- Job: the battery floor of a small flying frame; it also ties the two side plates together.
- Side plates: 2 mm thick, inner faces 50 mm apart. Each has two slots, 18.3 mm long and 2.3 mm high, centred at x = 30.5 and 98.5 mm (x runs forward from the rear edge of the side plates' masts).
- An M3 screw comes in through the middle of each slot and ends 5.2 mm inside the inner face. This part must hold its nut, 5.5 mm across flats and 2.4 mm thick. A 12 mm washer lies over the middle of the slot outside and must bear on the side plate.
- Battery: 143 x 43 x 29 mm, 345 g, lying from x = -20 to 123; 13.5 N at 4 g. It rests on hook-and-loop tape along the middle of the floor, 30 mm wide, from x = 19 to 109, 3 mm thick with both halves.
- A strap, 20 x 1.5 mm, goes round battery and floor at x = 8, or at x = 64 for short packs.
- Smallest cutter: 1.6 mm. Outdoors, dry. 400 a year.

The load is light: 13.5 N on the 30 mm wide tape, in the middle of a 50 mm span, gives 13.5 / 2 × (50 / 2 - 30 / 4) = 118 N mm, about 1.5 MPa in a 2 mm sheet 119 mm long. Phenolic laminate, routed flat, is ample and cheap.

Two tabs with a gap for the screw stand at each slot. They are 1.7 mm long, so the washer clamps the side plate and not the tab ends. Behind the gap a T-shaped pocket, 5.7 mm wide, keeps the nut from turning. It ends 6.2 mm in from the edge, 1 mm past the screw tip. The nut's corners stand 2.2 mm above the floor and reach 0.9 mm under the pack's edge, so the pack must never lie there without its 3 mm of tape.

The strap has to pass between a 43 mm pack and sides 50 mm apart. Notches 3.5 mm deep and 22 mm long at both strap places let it run straight down the pack's flanks and stop it from sliding along. The plate runs from x = -7 to 112, a little shorter than the pack at both ends.

CAD program (build123d, mm):

```python
"""Lower plate."""

import math
from build123d import *

SHEET = 2
GAP = 50
INNER = GAP / 2
RELIEF = 0.8  # the router's least inside radius
PLAY = 0.3  # of a tab in its slot
M3_CLEAR = 3.2
TAB_W = 18
TAB_L = SHEET - PLAY  # short of the outer face, so that the washer bears on the side plate
NUT_SEAT, NUT_POCKET_W, NUT_POCKET_L = 2, 5.7, 4.2  # for an ISO 4032 M3 nut and the tip of the tightened screw
LOWER_SCREWS = (30.5, 98.5)
LOWER_FROM, LOWER_TO = -7, 112
STRAP_X = 8
SHORT_PACK_STRAP_X = 64
STRAP_W = 20
STRAP_PLAY = 2
CORNER_R = 2
BATTERY_W = 43


def rounded(corners):
    """A face through corners (x, y, radius)."""
    with BuildSketch() as face:
        with BuildLine():
            ends = []
            for before, (x, y, r), after in zip([corners[-1], *corners], corners, [*corners[1:], corners[0]]):
                at = Vector(x, y)
                back, on = (Vector(*before[:2]) - at).normalized(), (Vector(*after[:2]) - at).normalized()
                half = math.acos(back.dot(on)) / 2
                ends.append((at + back * r / math.tan(half), at + on * r / math.tan(half)))
                if r:
                    ThreePointArc(ends[-1][0], at + (back + on).normalized() * (r / math.sin(half) - r), ends[-1][1])
            for (_, a), (b, _) in zip(ends, [*ends[1:], ends[0]]):
                if (a - b).length > 1e-6:
                    Line(a, b)
        make_face()
    face = face.sketch.face()
    return face if face.normal_at().Z > 0 else -face


def cross_plate(start, end, screws, tab):
    """The outline of a cross plate: on each edge, at each screw, two tabs with a T-slot between them."""
    with BuildSketch() as plate:
        with Locations(((start + end) / 2, 0)):
            RectangleRounded(end - start, GAP, CORNER_R / 2)
        for x in screws:
            with Locations((x, 0)):
                Rectangle(tab, GAP + 2 * TAB_L)
                with GridLocations(tab + 2 * RELIEF, GAP, 2, 2):
                    Circle(RELIEF, mode=Mode.SUBTRACT)
            with Locations(Pos(x, INNER - NUT_SEAT), Pos(x, NUT_SEAT - INNER) * Rot(Z=180)):
                Rectangle(M3_CLEAR, NUT_SEAT + SHEET, align=(Align.CENTER, Align.MIN), mode=Mode.SUBTRACT)
                w = NUT_POCKET_W / 2
                add(rounded([(-w, 0, 0), (-w, -NUT_POCKET_L, RELIEF), (w, -NUT_POCKET_L, RELIEF), (w, 0, 0)]), mode=Mode.SUBTRACT)
                with Locations((-w, -RELIEF), (w, -RELIEF)):
                    Circle(RELIEF, mode=Mode.SUBTRACT)
    return plate.sketch


outline = cross_plate(LOWER_FROM, LOWER_TO, LOWER_SCREWS, TAB_W)
with BuildPart() as plate:
    with BuildSketch():
        add(outline)
        # notches for the battery strap; with a short pack it moves to the front pair
        with Locations((STRAP_X, 0), (SHORT_PACK_STRAP_X, 0)), GridLocations(0, GAP, 1, 2):
            RectangleRounded(STRAP_W + STRAP_PLAY, GAP - BATTERY_W, RELIEF, mode=Mode.SUBTRACT)
    extrude(amount=SHEET)

result = plate.part
```
